Body of a small servo, between a bottom cover and a gear cover. It locates the motor, sensor, gear pins and output bearing. Millimetres; x, y from the body's middle, z from the servo's underside.

- Seams at z 2 and 17; passes a 37.5 x 15.5 cut-out.
- Gear cover's opening: 34.3 x 13.3.
- Pins: Ø1.2 at (-11.54, -1.3) and (-6.52, 1.7), from z 17; Ø1.5 at (-1.49, -1.3), from z 15.5. Their gears rest at z 21.3, 22.9 and 17.3.
- First pin's wheel: Ø10.2, z 21.5 to 22.6. Third pin's pinion: Ø5.1. Output wheel: Ø12.5 at (6.4, 0), from z 17.3.
- Bearing 8 x 2 at (6.4, 0), underside z 14.9, 78 N.
- Motor Ø12, 10 over flats, face z 14.8 at (-5.64, -1.3), bush Ø4; 25 N·mm tilts it. Its Ø2.6 pinion passes upward.
- Sensor 9 x 9 below the bearing, z 9.9 to 13.9, bush Ø5 on top.
- Control board 11.6 wide below motor and sensor, top z 2.8; held down at x 12.3.
- Four 1.4 screws on 32.9 x 11.9.
- Lead notch 5.6 x 3.5, +x end.
- 120,000 yearly.

The lower seats of all the gear axes belong in one piece, and at this volume that piece is moulded. Glass-filled nylon holds pressed pins in thin walls: 0.95 mm sides and a 1 mm deck, drafted 0.55°.

The first two gears rest well above the seam, so the deck rises there to a platform at z 20.7, cored out below. It gives their pins at least 3.7 mm of closed socket. The second pin's post is cut back on one side, because the 10.2 mm wheel sweeps past it. A well lets the third pinion down to its seat.

Pins are 0.012 mm tight and the bearing 0.02, but only in bores of nominal size. Moulded bores may come out 0.05 mm over at the pins and 0.06 at the bearing, which leaves a pin 0.038 mm loose and the bearing 0.04. So each is tried by hand first, and one that doesn't slide in is pressed in dry. One that does would drop out when the body is turned over, so it is glued with cyanoacrylate gel, which sets before the turn. A pin gets a thin coat on its lowest millimetre, and any surplus is wiped off the gear's seat. A drilled plate, located on the upper lip, then holds the pins' tops in place until the glue has set: the third pin, in only 1.8 mm of socket, could otherwise set 0.3 mm out at its top and miss its socket in the gear cover. The bearing, once seated, gets three dots between its outer ring and the chamfer of its bore, no higher than the deck, to clear the output wheel, and well away from the balls. The motor's bush centres in a 4 mm bore, ribs wedge its flats, and two curved cradles with a glue gap of 0.03 to 0.1 mm take the tilting moment. Ribs also wedge the sensor, and a boss beside it takes a screw that holds it up. Six pads on the upper lip, 0.02 mm tight, centre the gear cover.

The model, in FreeCAD:

```python
"""Middle case."""

import math

import FreeCAD as App
import Part
from FreeCAD import Vector

LENGTH = 36
WIDTH = 15
CORNER_R, EDGE_R, INSIDE_R = 0.8, 0.2, 0.3
DRAFT = 0.55
SLOPE = math.tan(math.radians(DRAFT))
BASE_Z, DECK_Z = 2, 17  # the two seams
FLARE = (DECK_Z - BASE_Z) * SLOPE  # the middle case widens by its draft toward the bottom cover
WALL = 0.95
COVER_WALL = 0.85
LIP_W, LIP_H, LIP_PLAY = 0.6, 0.7, 0.1
LEAD_IN, RELIEF = 0.3, 0.2
RIB, RIB_ROOT_Y = 0.9, WIDTH / 2 - 0.5
GRIP = 0.02  # pads and ribs that centre a piece are that tight on it
LIP_PAD_L, LIP_PAD_X = 2, 13  # six pads on the deck's lip centre the gear cover
SCREW_CLEAR_D = 1.6
SCREW_INSET = 1.55
SCREW_PITCHES = (LENGTH - 2 * SCREW_INSET, WIDTH - 2 * SCREW_INSET)
POST_R, COVER_POST_R = 1.6, 1.4  # corner posts round the screws


class Teeth:
    def __init__(self, count, module, tip_d):
        self.count = count
        self.module = module
        self.tip_d = tip_d


MOTOR_PINION, WHEEL_1 = Teeth(9, 0.2, 2.35), Teeth(50, 0.2, 10.2)
PINION_1, WHEEL_2 = Teeth(9, 0.3, 3.5), Teeth(30, 0.3, 9.3)
PINION_2, WHEEL_3 = Teeth(8, 0.3, 3.2), Teeth(31, 0.3, 9.55)
PINION_3, OUTPUT_WHEEL = Teeth(10, 0.4, 5.1), Teeth(30, 0.4, 12.5)
STAGES = [(PINION_3, OUTPUT_WHEEL), (PINION_2, WHEEL_3), (PINION_1, WHEEL_2), (MOTOR_PINION, WHEEL_1)]


def next_axis(axis, y, stage, side):
    """The place of a stage's pinion on the line y: one centre distance from its wheel's axis, to that side along X."""
    pinion, wheel = stage
    distance = pinion.module * (pinion.count + wheel.count) / 2
    return axis[0] + side * math.sqrt(distance**2 - (y - axis[1]) ** 2), y


OUTPUT_AT = (6.4, 0)
NEAR_ROW_Y, FAR_ROW_Y = -1.3, 1.7  # the pins stand in a zigzag
GEAR_3_AT = next_axis(OUTPUT_AT, NEAR_ROW_Y, STAGES[0], -1)
GEAR_2_AT = next_axis(GEAR_3_AT, FAR_ROW_Y, STAGES[1], -1)
GEAR_1_AT = next_axis(GEAR_2_AT, NEAR_ROW_Y, STAGES[2], -1)
MOTOR_AT = next_axis(GEAR_1_AT, NEAR_ROW_Y, STAGES[3], 1)
END_PLAY = 0.1
BREAK = 0.1
PIN_D, PIN_L, PIN_TOP_Z = 1.2, 12, 29  # gears 1 and 2
PIN_3_D, PIN_3_L, PIN_3_TOP_Z = 1.5, 13, 28.5
PIN_PRESS = 0.012  # the pins are pressed into the deck, or glued where a bore comes out loose; their sockets in the cover are size on size
PINION_1_Z = (21.4, 27.55)
PINION_2_Z = (23, 27.15)
PINION_3_Z = (17.4, 24.5)
LOWER_BEARING, LOWER_BEARING_Z = (5, 8, 2), 14.9  # MR85
BEARING_PRESS = 0.02  # the lower bearing is pressed into the deck, or glued by its outer ring where the bore comes out loose; the upper one's pocket is size on size
DECK_T = 1
PLATFORM_X, PLATFORM_W, PLATFORM_Z, PLATFORM_R = (-16.8, -3.6), 12.6, 20.7, (5.2, 3)
PAD_D, BOSS_D = 2.6, 3  # thrust pads and socket bosses of the pins
PINION_WAY_D, GEAR_GAP = 3.1, 0.3
BOARD_T = 0.8
BOARD_TOP_Z = BASE_Z + BOARD_T
HOLD_DOWN_X, HOLD_DOWN_Y = 12.3, 5.2
MOTOR_D = 12
MOTOR_FLATS = 10
MOTOR_L = 12
MOTOR_BUSH_D = 4
MOTOR_BUSH_H = 0.6
MOTOR_FACE_Z = BOARD_TOP_Z + MOTOR_L
MOTOR_PILOT_Z = MOTOR_FACE_Z + MOTOR_BUSH_H + RELIEF
MOTOR_SEAT_D, MOTOR_RIB_PITCH, MOTOR_RIB_Z = 5.8, 4.6, 8
CRADLE_W, CRADLE_T, GLUE_GAP = 5.6, 1.1, 0.03
POT_W = 9
POT_Z = (9.9, 13.9)
POT_BUSH_D = 5
POT_RIB_PITCH, POT_BOSS_D, FIT = 5, 10, 0.05
POT_SCREW_D = 1.7
POT_SCREW_L = 5
POT_SCREW_PILOT_D = 1.4
POT_NIP = 0.03  # the boss ends short, so the flange bears on the sensor first
POT_SCREW_AT = (OUTPUT_AT[0] + POT_W / 2 + POT_SCREW_D + 2 * FIT, 0)
GROMMET_NECK = (5.6, 2.8)
TONGUE_H = 0.7  # the bottom cover's tongue enters the grommet's notch, so the cover shuts one way round only
LEAD_NOTCH_H = TONGUE_H + GROMMET_NECK[1]
UP = Vector(0, 0, 1)


def outline(plan, z):
    """A closed wire at that level through the plan's arcs (x, y, radius, start and end angle), with lines between them."""
    runs = []
    for x, y, r, start, end in plan:
        angles = [math.radians(a) for a in (start, (start + end) / 2, end)]
        runs.append([Vector(x + r * math.cos(a), y + r * math.sin(a), z) for a in angles])
    edges = []
    for run, following in zip(runs, runs[1:] + runs[:1]):
        edges.append(Part.Arc(*run).toShape())
        if run[2].distanceToPoint(following[0]) > 1e-6:
            edges.append(Part.makeLine(run[2], following[0]))
    return Part.Wire(edges)


def all_round(quarter):
    """The arcs of the first quadrant, repeated in the other three."""
    half = quarter + [(-x, y, r, 180 - end, 180 - start) for x, y, r, start, end in reversed(quarter)]
    return half + [(-x, -y, r, start + 180, end + 180) for x, y, r, start, end in half]


def case_plan(grow):
    """The outside of the case, grown from its size at the deck."""
    return all_round([(LENGTH / 2 - CORNER_R, WIDTH / 2 - CORNER_R, CORNER_R + grow, 0, 90)])


def room_plan(inset, post_r, gap=0):
    """The inside of a wall that thick, round the corner posts, less a gap all round; its corners are rounded."""
    screw_x, screw_y = SCREW_PITCHES[0] / 2, SCREW_PITCHES[1] / 2
    x = LENGTH / 2 - inset - gap - INSIDE_R
    y = WIDTH / 2 - inset - gap - INSIDE_R
    reach = post_r + gap + INSIDE_R
    turn = math.acos(max(0, screw_x - x) / reach)
    along = reach * math.sin(turn)
    turn = math.degrees(turn)
    return all_round([
        (x, screw_y - along, INSIDE_R, 0, turn),
        (screw_x, screw_y, post_r + gap, turn - 180, -90 - turn),
        (screw_x - along, y, INSIDE_R, 90 - turn, 90),
    ])


def lip(inset, post_r, break_at, break_size):
    """The locating lip that enters a wall that thick, with a break in it."""
    outer = Part.Face(outline(room_plan(inset, post_r, LIP_PLAY), DECK_Z)).extrude(UP * LIP_H)
    inner = Part.Face(outline(room_plan(inset, post_r, LIP_PLAY + LIP_W), DECK_Z)).extrude(UP * LIP_H)
    corner = Vector(break_at[0] - break_size[0] / 2, break_at[1] - break_size[1] / 2, DECK_Z)
    return outer.cut(inner).cut(Part.makeBox(*break_size, LIP_H, corner))


def platform_plan(inset):
    left_r, right_r = PLATFORM_R
    left_x, right_x = PLATFORM_X[0] + left_r, PLATFORM_X[1] - right_r
    left_y, right_y = PLATFORM_W / 2 - left_r, PLATFORM_W / 2 - right_r
    return [
        (right_x, right_y, right_r - inset, 0, 90),
        (left_x, left_y, left_r - inset, 90, 180),
        (left_x, -left_y, left_r - inset, 180, 270),
        (right_x, -right_y, right_r - inset, 270, 360),
    ]


def drafted(plan, root_z, tip_z, tip_r=0):
    """A prism of that plan at its root, which narrows by the draft toward its tip, where its edges may be rounded."""
    inward = abs(tip_z - root_z) * SLOPE
    tip = [(x, y, r - inward if end > start else r + inward, start, end) for x, y, r, start, end in plan]
    prism = Part.makeLoft([outline(plan, root_z), outline(tip, tip_z)], True, True)
    if tip_r:
        prism = prism.makeFillet(tip_r, [e for e in prism.Edges if abs(e.CenterOfMass.z - tip_z) < 1e-3])
    return prism


def drafted_block(at, length, width, root_z, tip_z, slope=SLOPE):
    """A block of that size at its root, which narrows toward its tip, or widens where the slope is negative."""
    wires = []
    for z in (root_z, tip_z):
        x = length / 2 - abs(z - root_z) * slope
        y = width / 2 - abs(z - root_z) * slope
        signs = ((-1, -1), (1, -1), (1, 1), (-1, 1), (-1, -1))
        wires.append(Part.makePolygon([Vector(at[0] + i * x, at[1] + j * y, z) for i, j in signs]))
    return Part.makeLoft(wires, True, True)


def drafted_round(at, root_r, root_z, tip_z, slope=SLOPE, seam=0):
    """A cone of that radius at its root, which narrows toward its tip, or widens where the slope is negative; its seam is at that angle."""
    height = abs(tip_z - root_z)
    tip_r = root_r - height * slope
    radii = (root_r, tip_r) if tip_z > root_z else (tip_r, root_r)
    cone = Part.makeCone(*radii, height, Vector(*at, min(root_z, tip_z)))
    return cone.rotated(Vector(*at, 0), UP, seam)


def rib(x, y_from, y_to, root_z, tip_z, slope=SLOPE):
    return drafted_block((x, (y_from + y_to) / 2), RIB, abs(y_to - y_from), root_z, tip_z, slope)


def gripping_ribs(xs, y, across, seat_z, tip_z):
    """Ribs on both side walls under the deck; by their draft they wedge a body that is so wide, about y, as it reaches its seat."""
    under_z = DECK_Z - DECK_T
    reach = across / 2 - GRIP - (under_z - seat_z) * SLOPE
    return [rib(x, y + side * reach, side * RIB_ROOT_Y, under_z, tip_z) for side in (-1, 1) for x in xs]


def cradle(side, root_z):
    """A curved wall round one end of the motor's can, with room for the glue."""
    inner_r = MOTOR_D / 2 + GLUE_GAP - (root_z - MOTOR_FACE_Z) * SLOPE
    outer = drafted_round(MOTOR_AT, inner_r + CRADLE_T, root_z, MOTOR_RIB_Z, seam=90)
    inner = drafted_round(MOTOR_AT, inner_r, root_z, MOTOR_RIB_Z, -SLOPE, seam=90)
    strip_at = (MOTOR_AT[0] + side * MOTOR_D / 2, MOTOR_AT[1])
    return outer.cut(inner).common(drafted_block(strip_at, MOTOR_D, CRADLE_W, root_z, MOTOR_RIB_Z))


def lip_pad():
    """A pad of the deck's lip, with its lead-in; it looks along +Y."""
    points = [(-LIP_W, 0), (GRIP, 0), (GRIP, LIP_H - LEAD_IN), (-2 * LIP_PLAY, LIP_H), (-LIP_W, LIP_H), (-LIP_W, 0)]
    section = Part.Face(Part.makePolygon([Vector(-LIP_PAD_L / 2, y, z) for y, z in points]))
    return section.extrude(Vector(LIP_PAD_L, 0, 0))


def boss(at, d, root_z, tip_z, seam=0):
    """A drafted round boss or bore, d across at its tip."""
    return drafted_round(at, d / 2 + abs(tip_z - root_z) * SLOPE, root_z, tip_z, seam=seam)


def socket(at, d, mouth_z, floor_z, lead_in=LEAD_IN):
    """A plain seat with a lead-in chamfer at its mouth."""
    way = 1 if floor_z > mouth_z else -1
    points = [(0, mouth_z), (d + 1.2 * lead_in, mouth_z), (d, mouth_z + way * lead_in), (d, floor_z), (0, floor_z), (0, mouth_z)]
    section = Part.Face(Part.makePolygon([Vector(at[0] + across / 2, at[1], z) for across, z in points]))
    return section.revolve(Vector(*at, 0), UP, 360)


under_z, wall_x, wall_y = DECK_Z - DECK_T, LENGTH / 2 - COVER_WALL, WIDTH / 2 - COVER_WALL
motor_ribs = [MOTOR_AT[0] + side * MOTOR_RIB_PITCH / 2 for side in (-1, 1)]
pot_ribs = [OUTPUT_AT[0] + side * POT_RIB_PITCH / 2 for side in (-1, 1)]
pin_z, pin_3_z = PIN_TOP_Z - PIN_L, PIN_3_TOP_Z - PIN_3_L
pads = [(x, side * wall_y, 90 - 90 * side) for x in (-LIP_PAD_X, LIP_PAD_X) for side in (-1, 1)]
pads += [(side * wall_x, 0, -90 * side) for side in (-1, 1)]

case = drafted(case_plan(FLARE), BASE_Z, DECK_Z)

# Above the deck: the lip, broken beside the output gear, and the platform of gears 1 and 2
upper = [lip(COVER_WALL, COVER_POST_R, OUTPUT_AT, (5.4, WIDTH))]
upper += [lip_pad().rotated(Vector(0, 0, 0), UP, turn).translated(Vector(x, y, DECK_Z)) for x, y, turn in pads]
upper.append(drafted(platform_plan(0), DECK_Z, PLATFORM_Z, EDGE_R))
upper.append(boss(GEAR_1_AT, PAD_D, PLATFORM_Z, PINION_1_Z[0] - END_PLAY))
# gear 2's thrust post, cut back for gear 1's wheel
post_top_z = PINION_2_Z[0] - END_PLAY
post = drafted_round(GEAR_2_AT, BOSS_D / 2, PLATFORM_Z, post_top_z, seam=-115)
post = post.cut(drafted_round(GEAR_1_AT, WHEEL_1.tip_d / 2 + 2 * GEAR_GAP, PLATFORM_Z, post_top_z, -SLOPE))
upper.append(post)
case = case.fuse(upper).removeSplitter()

# The room below the deck, and the platform cored out from it
case = case.cut(drafted(room_plan(WALL - FLARE, POST_R), BASE_Z, under_z, EDGE_R))
core_z = PLATFORM_Z - DECK_T
hollow = drafted(platform_plan(DECK_T), under_z, core_z)
hollow = hollow.cut(drafted_round(GEAR_3_AT, PINION_3.tip_d / 2 + GEAR_GAP + DECK_T, under_z, core_z, -SLOPE))
hollow = hollow.cut(rib(motor_ribs[0], MOTOR_AT[1] + MOTOR_FLATS / 2 - 2 * FIT, RIB_ROOT_Y, under_z, core_z, -SLOPE))
case = case.cut(hollow).removeSplitter()

# Seats of the motor, the pins, the lower bearing and the sensor
lower = [
    boss(MOTOR_AT, MOTOR_SEAT_D, core_z, MOTOR_FACE_Z),
    boss(GEAR_3_AT, BOSS_D + 0.4, under_z, MOTOR_FACE_Z, seam=180),
    boss(GEAR_2_AT, BOSS_D, core_z, pin_z - 0.8, seam=-90),
    boss(GEAR_1_AT, BOSS_D, core_z, MOTOR_FACE_Z, seam=-115),
    boss(OUTPUT_AT, POT_BOSS_D, under_z, POT_Z[1]),
    boss(POT_SCREW_AT, 2 * POT_SCREW_D, under_z, POT_Z[0] + POT_NIP),
]
# Cradles and ribs that hold the motor, the sensor and the board
lower += [cradle(-1, core_z), cradle(1, under_z)]
web_w = CRADLE_W - 1
web_at = Vector(OUTPUT_AT[0] - POT_BOSS_D / 2 - 1.6 / 2, MOTOR_AT[1] - web_w / 2, POT_Z[1])
lower.append(Part.makeBox(1.6, web_w, under_z - POT_Z[1], web_at))  # web from the cradle to the sensor's seat
lower += gripping_ribs(motor_ribs, MOTOR_AT[1], MOTOR_FLATS, MOTOR_FACE_Z, MOTOR_RIB_Z)
lower += gripping_ribs(pot_ribs, OUTPUT_AT[1], POT_W, POT_Z[1] - 1, POT_Z[0] + 1)
for side in (-1, 1):
    lower.append(rib(HOLD_DOWN_X, side * HOLD_DOWN_Y, side * RIB_ROOT_Y, under_z, BOARD_TOP_Z + RELIEF))
case = case.fuse(lower).removeSplitter()

# The well of gear 3's pinion, and the way of the motor's pinion, which opens into it
case = case.cut(boss(GEAR_3_AT, PINION_3.tip_d + 2 * GEAR_GAP, PLATFORM_Z, DECK_Z))
case = case.fuse(boss(GEAR_3_AT, BOSS_D, DECK_Z, PINION_3_Z[0] - END_PLAY)).removeSplitter()
cuts = [
    socket(MOTOR_AT, MOTOR_BUSH_D, MOTOR_FACE_Z, MOTOR_PILOT_Z, BREAK),
    boss(MOTOR_AT, PINION_WAY_D, PLATFORM_Z, MOTOR_FACE_Z),
    drafted_block((MOTOR_AT[0] + 1.2, MOTOR_AT[1]), 1.6, 2.4, PLATFORM_Z, DECK_Z),
    socket(GEAR_1_AT, PIN_D - PIN_PRESS, PINION_1_Z[0] - END_PLAY, pin_z),
    socket(GEAR_2_AT, PIN_D - PIN_PRESS, PINION_2_Z[0] - END_PLAY, pin_z, BREAK),
    socket(GEAR_3_AT, PIN_3_D - PIN_PRESS, PINION_3_Z[0] - END_PLAY, pin_3_z, RELIEF),
    socket(OUTPUT_AT, LOWER_BEARING[1] - BEARING_PRESS, DECK_Z, LOWER_BEARING_Z),
    boss(OUTPUT_AT, LOWER_BEARING[1] - 0.9, LOWER_BEARING_Z, LOWER_BEARING_Z - RELIEF),
    socket(OUTPUT_AT, POT_BUSH_D + FIT, POT_Z[1], LOWER_BEARING_Z),
    socket(POT_SCREW_AT, POT_SCREW_PILOT_D, POT_Z[0] + POT_NIP, POT_Z[0] + POT_SCREW_L + 0.8),
]
# notch for the grommet and the bottom cover's tongue
notch_at = Vector(LENGTH / 2 - 3 / 2, -GROMMET_NECK[0] / 2, BASE_Z)
cuts.append(Part.makeBox(3, GROMMET_NECK[0], LEAD_NOTCH_H, notch_at))
for x in (-SCREW_PITCHES[0] / 2, SCREW_PITCHES[0] / 2):  # drafted from both ends to the middle
    for y in (-SCREW_PITCHES[1] / 2, SCREW_PITCHES[1] / 2):
        for mouth_z in (BASE_Z, DECK_Z):
            cuts.append(boss((x, y), SCREW_CLEAR_D, mouth_z, (BASE_Z + DECK_Z) / 2))
for tool in cuts:
    case = case.cut(tool)

result = case.removeSplitter()
Part.show(result)
```
